The moving head of a benchtop tester works inside a see-through guard. This is the guard's back wall.

Origin: middle of the cabinet's rear rim, on top, at the rim's inner edge; y points rearward. The rim is 15 mm deep and the cabinet 750 wide. Two side walls, 5 mm thick, end at y 0 with their outer faces at x ±365. They are 287 high. A flat roof lies on top of all three walls and ends at y 5.

Walls and roof are joined into one hood that is lifted off whole, so this one needs no fixing to the cabinet. It must survive knocks from hands and tools during service, and let people see in from behind. Dry indoor use, ten hoods a year.

Knocks and a clear view point to polycarbonate. Acrylic is as clear but cracks at an edge when a tool hits it.

With the roof ending at y 5, the pane is 5 mm thick, flush with the roof's rear edge. It stands behind the side walls and covers their ends, so each corner is a full 5 mm wide cemented face. I make it 744 mm wide: it passes the side walls by 7 mm, which leaves a ledge for the cement, and stays 3 mm inside the cabinet's ends. At 287 mm it is level with the side walls, and the roof closes on all three.

It has no holes. The hood is held elsewhere, and a hole would only start a crack.

The pane is routed from clear sheet, which gives the straight edges that cementing needs.

The model, in FreeCAD:

```python
"""Rear pane."""

import FreeCAD as App
import Part
from FreeCAD import Vector

PANE = 5
GUARD_H = 287
GUARD_W = 744

pane = Part.makeBox(GUARD_W, PANE, GUARD_H, Vector(-GUARD_W / 2, 0, 0))

result = pane
Part.show(result)
```
